Each thumb button of an outdoor crane control slides in a guide fixed in a 3 mm panel, through a 22.5 mm hole with a notch 3.2 mm wide to 24.2 mm across, and held from behind by an M22 x 1.5 nut 5 mm high; with four per control, 80,000 are needed a year. Measured from the panel's outer face, the plunger's 16 mm head rests 3.2 mm above it and must meet a solid stop after 6 mm, under 100 N, while its 9 mm stem, 7.6 mm across flats, carries snap barbs that catch 10.5 mm below, and a spring 15.3 mm across, of 0.7 mm wire and 12.2 mm long at rest, lifts the head. A rubber boot seals the hole with a 1 mm rim to be squeezed to 0.8 mm on the panel, its thin wall folds inward as the button goes down, and a switch begins 11 mm below the face.

The thumb's 100 N must end in this part and not in the switch. A central tube therefore rises to 2.8 mm below the panel face, where the plunger's head lands after 6 mm. Its end offers about 69 mm², so the pressure is 100 / 69 = 1.4 MPa.

The spring stands round this tube in a well whose floor lies 9 mm down, which gives it the 12.2 mm it needs at rest. The bore through the tube has 0.15 to 0.23 mm of play a side, and its flats stop the plunger from turning. The barbs catch under its lower end.

The flange is 27.8 mm across and is drawn 0.8 mm above the panel, with the boot's rim squeezed between them. No shoulder stops it there, so the nut sets the squeeze: from the point where the rim is just gripped, it is turned by 0.2 / 1.5 = 0.13 of a turn, or 48°, and no further. At the top the well opens into a rounded funnel, so the boot folds over no sharp edge.

A key in the notch stops the guide from turning with the nut. It ends 0.2 mm short of the panel's back, so the nut seats on the panel. Glass-filled nylon is moulded with slides for thread and key.

CAD program (build123d, mm):

```python
"""Guide."""

from contextlib import contextmanager
from build123d import *

DRAFT = 0.6
PLAY = 0.15
WALL = 3
NOTCH_W = 3.2
SHANK_R = 11
SHANK_END = -10.5
SQUEEZED = 0.8
FLANGE_R = 13.9
STROKE = 6
PLUNGER_R = 4.5
PLUNGER_FLATS = 7.6
PLUNGER_HEAD = 3.2
GUIDE_FLOOR = -9
CUT, KEEP = Mode.SUBTRACT, Mode.INTERSECT


@contextmanager
def drafted(z0, z1, mode=Mode.ADD, angle=DRAFT, plane=Plane.XY):
    """A sketch at height z0, extruded to z1 and narrowing on the way by the draft angle."""
    base = plane.offset(z0)
    with BuildSketch(base) as sketch:
        yield sketch
    solids = [Solid.extrude(face, base.z_dir * (z1 - z0)) for face in sketch.sketch.faces()]
    if angle:
        solids = [s.draft(s.faces().filter_by(base, reverse=True), base, angle if z1 > z0 else -angle) for s in solids]
    add(solids, mode=mode)


@contextmanager
def turned(mode=Mode.ADD):
    """A sketch in radius and height, revolved about z."""
    with BuildSketch(Plane.XZ) as sketch:
        yield sketch
    revolve(sketch.sketch, Axis.Z, mode=mode)


def outline(*points):
    Polygon(*points, align=None)


def rectangles(w, h, *places, mode=Mode.ADD):
    with Locations(*places):
        Rectangle(w, h, mode=mode)


def shank_key():
    """The key that lies in the panel hole's notch."""
    with drafted(-0.1, 0.2 - WALL, angle=0):
        rectangles(2.5, NOTCH_W - 2 * PLAY, (SHANK_R + 0.4, 0))


stop, funnel = PLUNGER_HEAD - STROKE, [(11.8, 3), (8.5, 0)]  # the boot folds down into the funnel
with BuildPart() as p:
    with turned() as s:
        outline((0, SHANK_END), (SHANK_R, SHANK_END), (SHANK_R, SQUEEZED), (FLANGE_R, SQUEEZED), (FLANGE_R, 3), *funnel,
                (8.3, GUIDE_FLOOR), (6.7, GUIDE_FLOOR), (6.55, stop), (0, stop))
        fillet([s.vertices().sort_by_distance(corner)[0] for corner in funnel], 2)
    with drafted(SHANK_END, stop, CUT, -DRAFT):
        Circle(PLUNGER_R + PLAY)
        Rectangle(PLUNGER_FLATS + 2 * PLAY, 20, mode=KEEP)
    shank_key()

result = p.part
```
